A vacuum gauge needs its rating plate on the back of its body, where it also hides three screw openings that lie on one line across the body: a 4.7 mm countersink on the centre line and a 4.6 mm hole 9 mm to each side. The surface there is a cylinder of 24.67 mm radius, which holds to 13.6 mm either side of the centre line, and the fitter takes the plate off to reach the screws and lays a new one afterwards. It sees 5 to 60 °C and pump-room grime, and 20,000 are needed a year, plus spares.

The plate must bend to a curve, cover the openings and be cheap to replace, so it is self-adhesive PET film 0.1 mm thick, cut on a steel-rule die.

It is 24 mm wide as seen from the back. The outer holes end 11.3 mm from the centre line, so 0.7 mm of film is left beyond them, and the plate stays on the single-radius part of the surface. Along the body it is 13.5 mm long and sits 3 mm off the screw line. That leaves 1.4 mm beyond the countersink on the near side and most of the area on the other side for print backed by solid metal. Corners of 1 mm radius suit the bent steel rule and are slower to lift than sharp ones. Laid flat, the blank is about 25.1 mm wide.

CAD program (OpenSCAD, mm):

```openscad
// Label. Wrapped on the back's crown, whose axis is its origin.

$fn = 360;

WIDTH = 33;
THICK = 19;
SIDE_R = 6.5;
SIDE_X = WIDTH / 2 - SIDE_R;
CROWN_R = (pow(SIDE_X, 2) + pow(THICK / 2, 2) - pow(SIDE_R, 2)) / (THICK - 2 * SIDE_R);
LABEL_W = 24;
LABEL_L = 13.5;
LABEL_T = 0.1;
LABEL_R = 1;

module rounded_rectangle(w, l, r) {
    offset(r = r)
        square([w - 2 * r, l - 2 * r], center = true);
}

module label() {
    intersection() {
        rotate([90, 0, 0])
            linear_extrude(height = 2 * LABEL_L, center = true)
                difference() {
                    circle(r = CROWN_R + LABEL_T);
                    circle(r = CROWN_R);
                }
        translate([0, 0, -2 * CROWN_R])
            linear_extrude(height = 2 * CROWN_R)
                rounded_rectangle(LABEL_W, LABEL_L, LABEL_R);
    }
}

label();
```
